Round instruments are held upright in the ends of a survey vehicle by two-part clamps. The rear half is bolted to the vehicle already; design the loose front half.

Requirements, measured from the instrument's axis:
- The instruments are 50 mm across, with aluminium or stainless cases, and weigh up to 0.8 kg. A crane snatch triples that, along the axis.
- The rear half is 20 mm high and 84 wide, and ends 1 mm behind the axis. It has M6 threads 24 mm deep at 33 mm to either side, which run straight back.
- The screws are M6 × 45 with 10 mm heads.
- The clamp must grip before the halves touch.
- It must not start corrosion on the cases, and it stays in seawater at 2,000 m.
- Three per vehicle, so six a year.

A plastic clamp can't form a galvanic pair with the cases, and acetal takes up little water, so its bore stays true. Plastic alone doesn't rule out corrosion, though: seawater that stands in the narrow joint can pit stainless steel, and aluminium where its anodising is scratched. So both halves' bores are coated with waterproof silicone grease at assembly, and cleaned and greased afresh whenever the clamp is opened. The outline is flat, so it is routed from 20 mm sheet, and the two screw holes are then drilled through its edge in a jig.

The bore is 50 mm. The half stops 1 mm short of the axis, which leaves 2 mm between the halves for the screws to squeeze. The load to hold is small: 3 × 0.8 × 9.81 = 24 N. With a friction coefficient of only 0.05 for the greased bore, that takes 24 / 0.05 = 480 N of pressure on the case. Each screw presses both halves against it, so 120 N a screw is enough, which an M6 gives at a light turn of the key.

A 7 mm ring goes round the instrument and runs into two flat ears. The ears' faces are 23 mm from the axis, so a 45 mm screw enters the rear half by 21 of its 24 mm. The 6.6 mm holes leave 4.7 mm of plastic to the bore and 5.7 to the outer edge. Where ring and ear meet, a radius of 4.2 mm lets a stout cutter follow.

CAD program (FreeCAD, mm):

```python
"""Instrument clamp."""

import math
import FreeCAD as App
import Part
from FreeCAD import Vector

RIB_T = 20
SLOT_R = 4.2
SMALL_CLAMP = dict(bore=50, bolt=33, half=42, ear=23, ring=7, hole=6.6)
CLAMP_GAP = 1  # each half ends so far short of the middle, so that the screws squeeze


def clamp_bolt_places(size, x):
    return [Vector(x, y, RIB_T / 2) for y in (-size["bolt"], size["bolt"])]


def clamp_outline(size):
    corner = 4
    ear, half = size["ear"], size["half"]
    bore_r = size["bore"] / 2
    ring_r = bore_r + size["ring"]
    bore_y = math.sqrt(bore_r**2 - CLAMP_GAP**2)

    # The fillet between ear and ring touches both from outside
    fillet_x = ear + SLOT_R
    fillet_y = math.sqrt((ring_r + SLOT_R) ** 2 - fillet_x**2)
    angle = math.atan2(fillet_y, fillet_x)
    ring_x, ring_y = ring_r * math.cos(angle), ring_r * math.sin(angle)
    mid_x = fillet_x - SLOT_R * math.cos(angle / 2)
    mid_y = fillet_y - SLOT_R * math.sin(angle / 2)
    corner_mid = corner * (1 - math.sqrt(0.5))

    # Each side runs from the bore, round the ear, to the ring
    sides = []
    for side in (-1, 1):
        inner = Vector(CLAMP_GAP, side * bore_y, 0)
        outer = Vector(CLAMP_GAP, side * half, 0)
        corner_start = Vector(ear - corner, side * half, 0)
        corner_middle = Vector(ear - corner_mid, side * (half - corner_mid), 0)
        corner_end = Vector(ear, side * (half - corner), 0)
        fillet_start = Vector(ear, side * fillet_y, 0)
        fillet_middle = Vector(mid_x, side * mid_y, 0)
        fillet_end = Vector(ring_x, side * ring_y, 0)
        sides.append([
            Part.LineSegment(inner, outer).toShape(),
            Part.LineSegment(outer, corner_start).toShape(),
            Part.Arc(corner_start, corner_middle, corner_end).toShape(),
            Part.LineSegment(corner_end, fillet_start).toShape(),
            Part.Arc(fillet_start, fillet_middle, fillet_end).toShape(),
        ])
    lower, upper = sides

    ring = Part.Arc(Vector(ring_x, -ring_y, 0), Vector(ring_r, 0, 0), Vector(ring_x, ring_y, 0)).toShape()
    bore = Part.Arc(Vector(CLAMP_GAP, bore_y, 0), Vector(bore_r, 0, 0), Vector(CLAMP_GAP, -bore_y, 0)).toShape()
    return Part.Face(Part.Wire(lower + [ring] + upper[::-1] + [bore]))


size = SMALL_CLAMP

half = clamp_outline(size).extrude(Vector(0, 0, RIB_T))
for place in clamp_bolt_places(size, 0):
    half = half.cut(Part.makeCylinder(size["hole"] / 2, size["ear"] + 1, place, Vector(1, 0, 0)))

result = half
Part.show(result)
```
